This part turns the lower door of a delivery robot. Heights are from the underside of the cabin floor.

- Lower bearing: a bronze bush of 10 mm bore, from 2 mm below to 6 mm above. The door's weight rests on its top face.
- Upper bearing: a bush of 8 mm bore, from 289 to 301 mm. Another shaft uses its upper half.
- The door's hinge has 4 mm cross holes at 44 and 252 mm and a 10.4 mm bore. The part goes in from below, through the lower bush.
- A lever 8 mm thick, with an 8 mm square hole, sits from 2 to 10 mm below and is held by an M4 end screw with a washer. Two sides of the square are parallel to the hinge's cross holes.
- A push on the open door puts 29 N m between hinge and lever.
- Indoor use, with years of opening and closing. Make 2,000 a year.

Going in from below means that no step may be larger than the lower bush, so the body is nowhere thicker than 10 mm and the door's weight rests on a clip in a groove just above that bush.

The square for the lever is the weakest place. At 29 N m it sees 29,100 / (0.208 x 8³) = 273 MPa in shear, and slightly more with the M4 thread inside. Mild steel would yield at about 135 MPa. Tempered 42CrMo4 of this thickness stands about 520 MPa.

The top is an 8 mm journal, 6.5 mm long. It ends at 294.5 mm, short of the bush's middle, and its shoulder stays 1 mm below the bush.

The square ends 0.3 mm short of the lever's face, so the end screw clamps the lever and not the shaft. The piece is turned and ground for the bushes, then milled and cross-drilled. Nickel plating keeps rust off.

The model, in FreeCAD:

```python
"""Lower shaft, drawn upside down: z = 0 is the underside of the cabin floor and z points down, so "top" is the lever's end."""

import FreeCAD as App
import Part
from FreeCAD import Vector

X = Vector(1, 0, 0)
Z = Vector(0, 0, 1)
CORE = {3: 2.5, 4: 3.3, 5: 4.2, 6: 5, 8: 6.8, 10: 8.5}
PITCH = {3: 0.5, 4: 0.7, 5: 0.8, 6: 1, 8: 1.25, 10: 1.5}
DOORS = {"lower": (392, 660), "upper": (684, 900)}
ARM_INSET = 30
SHAFT_D = 10
SHAFT_SQUARE = 8
ARM_PIN_D = 4
CRANK_Z = 2
CRANK_T = 8
PLATE_T, FLOOR_Z, ROOF_Z, SHELF_Z, SHELF_T = 4, 378, 910, 676, 3


def rod(at, way, d, length):
    """A round bar from a point along a direction."""
    return Part.makeCylinder(d / 2, length, at, way)


def slab(x=(-500, 500), y=(-500, 500), z=(0, 1100)):
    return Part.makeBox(abs(x[1] - x[0]), abs(y[1] - y[0]), abs(z[1] - z[0]), Vector(min(x), min(y), min(z)))


def turned(*profile):
    """A body of revolution about z from (radius, z) points."""
    points = [Vector(radius, 0, z) for radius, z in profile]
    face = Part.Face(Part.makePolygon(points + points[:1]))
    return face.revolve(Vector(0, 0, 0), Z, 360)


def tapped(at, way, d, depth):
    """A blind tapped hole: the thread, and the core hole four pitches deeper."""
    return rod(at, way, d, depth).fuse(rod(at, way, CORE[d], depth + 4 * PITCH[d])).removeSplitter()


def arm_heights(which):
    z0, z1 = DOORS[which]
    return z0 + ARM_INSET, z1 - ARM_INSET


DOOR_BUSH_IN = 6
SLEEVE_L = 12
JOURNAL_D, JOURNAL_L, JOURNAL_LEAD_IN = 8, 6.5, 0.3  # the shafts' shoulders shut the middle bush in, with 1 of play at each end
SLEEVE_Z = SHELF_Z + SHELF_T - SLEEVE_L
FACES = {"lower": (FLOOR_Z, -1), "upper": (ROOF_Z + PLATE_T, 1)}  # outer face of each drive's plate, and the way out
SHAFT_PLAY = 0.04
GROOVE_D = 9
GROOVE_W = 1.2
GROOVE_AT = DOOR_BUSH_IN + 0.15  # with the lever home on its shoulder, the bush keeps 0.15 to 0.25 of end play
SHAFT_TOP = CRANK_Z + CRANK_T - 0.3
SHAFT_TAP = 10


def shaft_length(which):
    return abs(FACES[which][0] - SLEEVE_Z - SLEEVE_L / 2) - 0.5


def shaft_pins(which):
    return [-abs(z - FACES[which][0]) for z in arm_heights(which)]


which = "lower"

r, end, top, flat = (SHAFT_D - SHAFT_PLAY) / 2, -shaft_length(which), SHAFT_TOP, (SHAFT_SQUARE - SHAFT_PLAY) / 2
journal = (JOURNAL_D - SHAFT_PLAY) / 2
p = turned((0, end), (journal - 0.5, end), (journal, end + 0.5), (journal, end + JOURNAL_L), (r - JOURNAL_LEAD_IN, end + JOURNAL_L), (r, end + JOURNAL_L + JOURNAL_LEAD_IN),
           (r, -GROOVE_AT - GROOVE_W), (GROOVE_D / 2, -GROOVE_AT - GROOVE_W), (GROOVE_D / 2, -GROOVE_AT),
           (r, -GROOVE_AT), (r, top - 0.5), (r - 0.5, top), (0, top))
for k in range(4):
    p = p.cut(slab((flat, SHAFT_D), z=(CRANK_Z, top)).rotated(Vector(0, 0, 0), Z, 90 * k))
for z in shaft_pins(which):
    p = p.cut(rod(Vector(-SHAFT_D / 2, 0, z), X, ARM_PIN_D, SHAFT_D))
p = p.cut(tapped(Vector(0, 0, top), -Z, 4, SHAFT_TAP))

result = p.removeSplitter()
Part.show(result)
```
